- Cushions a robot's elbow if it overruns its travel. There is one at each end of the travel: 800 a year.
- It sits on the end face of a steel stop block, centred 91 mm from the elbow's axis. That face is 26 long over its corners, along the radius, and stands 9.5 proud of the housing.
- A flat lug on the other link meets it square on. The lug spans R79 to R103 and covers the outer 7.5 of those 9.5 mm.
- The other link's face passes 11 mm from the housing.
- Force: 4.5 kN with the drive pushing at its peak, and an estimated 9 kN from full speed.
- Castings meet 4.5° after first touch, which is 7.1 mm at this radius.
- Oil mist, dust and spatter.

The part has to give way by several millimetres under kilonewtons and spring back. Polyurethane of 95 Shore A does that, and a plain block can be cut from extruded strip without a mould. It is glued to the steel face.

It is 22 long, so the lug overlaps it by 1 mm at each end. It is 9.5 wide, flush with the stop block, which leaves 1.5 mm to the passing link until it is squeezed. It is 12 thick: if all 7.1 mm of travel is used, it is squeezed by 59 %.

Polyurethane keeps its volume. Over those 7.1 mm the lug pushes aside 22 × 7.5 × 7.1 = 1,170 mm³. It also fills the gap to its own link as it comes, and the 4.9 mm that are left of that gap hold only 22 × 4.9 × 1.5 = 160 mm³. So the buffer bulges against the link and rubs on it, and the rest has to escape at its two ends and through the 2 mm between lug and housing, which makes it stiffer than a free block.

The contact is small. At 4.5 kN the pressure is 4,500 / (22 × 7.5) = 27 MPa, and a run at full speed doubles it. I accept that in so narrow a gap. Crush and lasting set have to be tested between two faces 11 mm apart, under a lug that stands 9 mm out from one of them, as on the robot, and a buffer that has taken a full-speed blow should be looked at and renewed.

The model, in CadQuery:

```python
"""Buffer of J3, the elbow's axis. The origin is the middle of the glued face: x runs along the radius, y along J3 and z toward the lug."""

import cadquery as cq

J3_CHEEK = -78
J3_STOP_SEAT = -72.5
J3_STOP_T = 15
J3_BUFFER = (22, J3_CHEEK - J3_STOP_SEAT + J3_STOP_T, 12)


def buffer(length, width, thickness):
    return cq.Workplane("XY").box(length, width, thickness, centered=(True, True, False))


result = buffer(*J3_BUFFER)
```
